This is the fixed track of a linear guide; a carriage on four rows of balls runs along it. Heights are from the bed, widths from the rail's centreline.

- Length 400 mm, width 15 mm; either side may locate on a bed shoulder 3.5 mm high.
- Seven M4 cap screws (head 7 × 4 mm), pitch 60 mm, first 20 mm from the end; heads below the rail's top.
- 3 mm balls centred 7.4 mm out at heights 9.7 and 14.7 mm. They bear at 45°, toward the centreline and toward mid-height between the rows.
- Carriage retainers reach in to 5.3 mm from the centreline at height 9.2 mm, sloping out to 6.7 mm at 5.6 mm; another lies above height 15.1 mm.
- A rubber lip on each side wipes at height 4.4 mm, 6.35 mm out when free.
- Seals and balls are pushed on over the end.
- 17 kN down, up or sideways, about 923 N a ball.
- Greased, with dust and chips.
- 50,000 a year.

The balls need hard tracks in one constant section, so the rail is sawn from drawn 100Cr6 bar. It is drilled, induction hardened all round to limit bowing, and ground.

Each groove has a radius of 1.545 mm, 0.515 of the ball's diameter. Its centre is set 0.03 mm off the ball's in both directions, which puts the contact at 45°. The waist is 10 mm wide, leaving about 0.3 mm beside the retainers. Below it a 45° shoulder gives the rubber lips a slope to bend against, and the foot keeps a straight side up to 3.5 mm for the bed shoulder.

Counterbores 7.5 mm wide and 5.3 mm deep sink the screw heads 1.3 mm below the top. About 1.8 mm of steel remains between the counterbore's chamfered mouth and the upper groove. A 0.5 mm chamfer round the end's top and flanks leads seals and balls on.

The screws do not hold the rail against the full 17 kN upward or sideways. A carriage over one screw puts nearly all of the lift on it, twice the 8.5 kN proof load of an M4 of class 12.9. The brief fixes the screws and their pitch, and no shape of the rail makes them hold more, so its data sheet must limit each carriage to 4 kN of lift, or 3 kN sideways against the bed shoulder. That side load pulls on the screw with about 3 × 10.2 / 7.1 = 4.3 kN, and a class 12.9 screw tightened to 4 N·m clamps with about 5 kN. The need for 17 kN up and sideways stays unmet: the lead engineer must decide whether a rail with these limits will do, or whether the full load calls for a larger rail with stronger screws.

CAD program (build123d, mm):

```python
"""Rail."""

from math import sqrt
from build123d import *

BREAK = 0.5  # chamfer on the rail's ends
RAIL_L, RAIL_W, RAIL_H = 400, 15, 15
CROWN_W, WAIST_W = 10.6, 10
FOOT_H, FOOT_CHAMFER = 3.5, 0.4
SHOULDER_Z = FOOT_H + (RAIL_W - WAIST_W) / 2  # the foot rises to the waist at 45 degrees
WAIST_TOP, RIDGE_LOW, RIDGE_HIGH = 9.35, 10.3, 13.8
RELIEF_Y, RELIEF_W, RELIEF_DEEP = 4, 2, 0.3  # two flutes under the foot
BOLT_PITCH, BOLTS = 60, 7  # limits for each carriage: 4 kN of lift, or 3 kN sideways against the bed shoulder
BOLT_D, BOLT_HEAD_D, BOLT_HEAD_DEEP, BOLT_CHAMFER = 4.5, 7.5, 5.3, 0.4
BALL_D = 3
BALL_Y, ROWS_Z, ROW_PITCH = 7.4, 12.2, 5  # centres of the loaded balls
GROOVE_R = 0.515 * BALL_D  # the balls touch both grooves; their grade sets the preload
GROOVE_SHIFT = (GROOVE_R - BALL_D / 2) / sqrt(2)  # puts the contacts at 45 degrees
SIDES = (1, -1)
ROWS = [(side, row) for side in SIDES for row in SIDES]


def four(y, rise):
    """A place in the section for each of the four rows of balls."""
    return [(side * y, ROWS_Z + row * rise) for side, row in ROWS]


def pair(y, z):
    return [(side * y, z) for side in SIDES]


RAIL_GROOVES = four(BALL_Y + GROOVE_SHIFT, ROW_PITCH / 2 + GROOVE_SHIFT)


def symmetric(*half):
    """The corners of an outline, from those of its +Y half, bottom to top."""
    return [*half, *[(-y, z) for y, z in reversed(half)]]


def rail_outline(grow=0, grooves=True):
    """The rail's section above its underside, grown all round."""
    with BuildSketch() as section:
        Polygon(*symmetric((RAIL_W / 2, 0), (RAIL_W / 2, FOOT_H), (WAIST_W / 2, SHOULDER_Z), (WAIST_W / 2, WAIST_TOP),
                           (RAIL_W / 2, RIDGE_LOW), (RAIL_W / 2, RIDGE_HIGH), (CROWN_W / 2, RAIL_H)), align=None)
        if grooves:
            with Locations(RAIL_GROOVES):
                Circle(GROOVE_R, mode=Mode.SUBTRACT)
        if grow:
            offset(amount=grow, kind=Kind.INTERSECTION)
    return section.sketch


def rail_section():
    with BuildSketch() as section:
        add(rail_outline())
        chamfer(section.vertices().group_by(Axis.Y)[0], FOOT_CHAMFER)
        with Locations(pair(RELIEF_Y, RELIEF_DEEP / 2)):
            Trapezoid(RELIEF_W, RELIEF_DEEP, 45, mode=Mode.SUBTRACT)
    return section.sketch


with BuildPart() as rail:
    with BuildSketch(Plane.YZ):
        add(rail_outline())
    extrude(amount=RAIL_L / 2, both=True)
    ends = rail.edges().group_by(Axis.X)
    chamfer((ends[0] + ends[-1]).filter_by_position(Axis.Z, BREAK, RAIL_H), BREAK)  # leads the seals and the balls on
    with BuildSketch(Plane.YZ):
        add(rail_section())
    extrude(amount=RAIL_L / 2, both=True, mode=Mode.INTERSECT)
    with Locations((0, 0, RAIL_H)), GridLocations(BOLT_PITCH, 0, BOLTS, 1):
        CounterBoreHole(BOLT_D / 2, BOLT_HEAD_D / 2, BOLT_HEAD_DEEP)
        CounterSinkHole(BOLT_D / 2, BOLT_HEAD_D / 2 + BOLT_CHAMFER, counter_sink_angle=90)

result = rail.part
```
